- The inner body of a drone's propeller blade. An outer skin is moulded over it afterwards.
- Datum: the blade's pivot axis at mid-thickness of the root. x runs to the tip, z up. The rotor turns anticlockwise seen from above.
- Finished blade, as distance / chord / thickness / pitch: 26 / 28 / 11 mm / 1°; 95 / 70 / 9 mm / 16°; 197 / 61 / 6.6 mm / 12°; 287 / 48 / 4.6 mm / 9.5°. The tip is at 419 mm.
- Finished root: 30 mm wide, 12 mm thick.
- Pivot: a knurled bronze bush, 12 mm across and 12 mm long.
- No wall may exceed about 4.5 mm, in this part or in the skin.
- The second mould's pressure must not shift it.
- Pull at the pivot: 4.4 kN.
- 2,000 a year.

A 12 mm root is far too thick for one shot, so the core takes up the middle of it. I make the core 36 percent of the blade's thickness. At the root that is about 4.5 mm, and it leaves some 3.7 mm for the skin on each face.

The core follows the blade's twist and ends at 287 mm. Beyond that the blade is thin enough to be skin alone.

It is moulded round the bronze bush, so the knurl is gripped and the bush sits true in the second mould. Round the root it stays 3 mm inside the finished outline, except at its two square corners toward the tip: there the finished root is rounded to 7 mm, and the skin is about 1.3 mm wide.

Nine pairs of pips, 2.5 mm square, stand out to both faces of the blade. They touch the second mould and hold the core in the middle, at most 35 mm apart and almost to its end. Glass-filled nylon, gated at the root, lays its fibres along the pull.

The part in build123d (millimetres):

```python
"""Blade core CCW."""

import functools
import math
from build123d import *

UP = (0, 0, 1)
SIDES = (1, -1)
ROOT_R = 15
ROOT_T = 12
ROOT_L = 22
ROOT_BUSH_D = 12
BLADE_EDGE = 0.9
BLADE_STATIONS = [(14, -13, 13, 0, 11), (26, -14, 14, 1, 11), (40, -18, 16, 6, 10.5), (55, -27, 19, 12, 10), (73, -38, 23, 15, 9.5), (95, -44, 26, 16, 9),
                  (123, -44, 27, 15.5, 8.4), (157, -41, 26, 14, 7.6), (197, -37, 24, 12, 6.6), (242, -33, 21, 10.5, 5.6), (287, -29, 19, 9.5, 4.6),
                  (332, -25, 17, 8.5, 3.7), (369, -21, 15, 7.5, 3), (395, -18, 14, 7, 2.5), (410, -15, 12, 6.5, 2.1), (419, -11, 7, 6.5, 1.8)]
AEROFOIL = [(0, 0, 0), (0.25, 0.34, 0.02), (0.5, 0.62, 0.14), (0.75, 0.72, 0.28), (0.92, 0.5, 0.28), (1, 0, 0)]  # from the trailing edge: place, share of the thickness above, below
CORE_SHARE, CORE_STATIONS, CORE_INSET = 0.36, 11, 3
CORE_FOIL = [(0.3, 0.41, 0.04), *AEROFOIL[2:4], (0.94, 0.42, 0.24)]
CORE_PIPS, PIP_W = [(60, 2), (95, 1), (130, 2), (165, 1), (200, 2), (230, 1), (256, 2), (282, 1), (282, 2)], 2.5


def sin(degrees):
    return math.sin(math.radians(degrees))


def tan(degrees):
    return math.tan(math.radians(degrees))


def rounding(before, corner, after, radius):
    """Start, middle and end of the arc that rounds a corner."""
    a, b = (before - corner).normalized(), (after - corner).normalized()
    half = a.get_angle(b) / 2
    return corner + a * (radius / tan(half)), corner + (a + b).normalized() * (radius / sin(half) - radius), corner + b * (radius / tan(half))


def outline(points, plane=Plane.XY):
    """A face on the plane through corners (u, v) or (u, v, radius), facing the plane's way."""
    if sum(a[0] * b[1] - b[0] * a[1] for a, b in zip(points, [*points[1:], points[0]])) < 0:
        points = points[::-1]
    spots = [Vector(*p[:2]) for p in points]
    arcs = [rounding(spots[i - 1], s, spots[(i + 1) % len(spots)], points[i][2]) if len(points[i]) > 2 else (s,) for i, s in enumerate(spots)]
    edges = []
    for arc, following in zip(arcs, [*arcs[1:], arcs[0]]):
        if len(arc) > 1:
            edges.append(Edge.make_three_point_arc(*arc))
        if (arc[-1] - following[0]).length > 1e-6:
            edges.append(Edge.make_line(arc[-1], following[0]))
    return plane * Face(Wire(edges))


def rectangle(u0, u1, v0, v1, radius=0, plane=Plane.XY):
    return outline([(u, v, radius) if radius else (u, v) for u, v in ((u0, v0), (u1, v0), (u1, v1), (u0, v1))], plane)


def rod(at, along, d, length, d_end=None):
    plane = Plane(at, z_dir=along)
    return Solid.make_cone(d / 2, d_end / 2, length, plane) if d_end else Solid.make_cylinder(d / 2, length, plane)


def skin_points(station, row, hand, share=1):
    """The upper and the lower point of a station, at one place of its chord."""
    (x, trailing, leading, pitch, thickness), (place, over, under) = station, row
    y, swell = trailing + place * (leading - trailing), thickness - BLADE_EDGE
    middle = y * tan(pitch) + (swell * (over - under) / 2 if pitch > 5 else 0)
    return [Vector(x, hand * y, middle + side * share * (BLADE_EDGE + swell * (over + under)) / 2) for side in SIDES]


def aerofoil(station, hand):
    top, bottom = (list(points) for points in zip(*(skin_points(station, row, hand) for row in AEROFOIL)))
    places = [row[0] for row in AEROFOIL]
    return Face(Wire([Edge.make_spline(top, parameters=places), Edge.make_line(top[-1], bottom[-1]), Edge.make_spline(bottom, parameters=places),
                      Edge.make_line(bottom[0], top[0])]))


def core_section(station, hand):
    top, bottom = zip(*(skin_points(station, row, hand, CORE_SHARE) for row in CORE_FOIL))
    return Face(Wire.make_polygon([*top, *bottom[::-1]]))


@functools.cache
def blade_foil(hand, core=False):
    """hand 1 turns anticlockwise, seen from above."""
    with BuildPart() as part:
        if core:
            loft([core_section(station, hand) for station in BLADE_STATIONS[:CORE_STATIONS]], ruled=True)
        else:
            loft([aerofoil(station, hand) for station in BLADE_STATIONS])
    return part.part


@functools.cache
def blade_body(hand, core=False):
    end, r, half = (ROOT_L - CORE_INSET, ROOT_R - CORE_INSET, CORE_SHARE * ROOT_T / 2 + 0.1) if core else (ROOT_L, ROOT_R, ROOT_T / 2)
    shoulder = () if core else (7,)
    root = outline([(end, -r, *shoulder), (end, r, *shoulder), (-r, r, r - 3), (-r, -r, r - 3)])
    with BuildPart() as part:
        add(blade_foil(hand, core))
        for side in SIDES:
            extrude(root, side * half, taper=2)
    return part.part


def core_middle(x, row, hand):
    middles = [skin_points(station, CORE_FOIL[row], hand, 0)[0] for station in BLADE_STATIONS]
    a, b = next(pair for pair in zip(middles, middles[1:]) if x < pair[1].X)
    return a + (b - a) * ((x - a.X) / (b.X - a.X))


def core_pips(hand):
    """From the core's middle up and down through the blade's skin."""
    with BuildPart() as pip:
        for side in SIDES:
            extrude(rectangle(-PIP_W / 2, PIP_W / 2, -PIP_W / 2, PIP_W / 2), side * ROOT_T * 0.6, taper=3)
    return [Pos(core_middle(x, row, hand)) * pip.part for x, row in CORE_PIPS]


def blade_eye(d=ROOT_BUSH_D):
    return rod((0, 0, -ROOT_T), UP, d, 2 * ROOT_T)


hand = 1

with BuildPart() as part:
    add(blade_body(hand, True))
    add([pip & blade_foil(hand) for pip in core_pips(hand)])
    add(blade_eye(), mode=Mode.SUBTRACT)

result = part.part
```
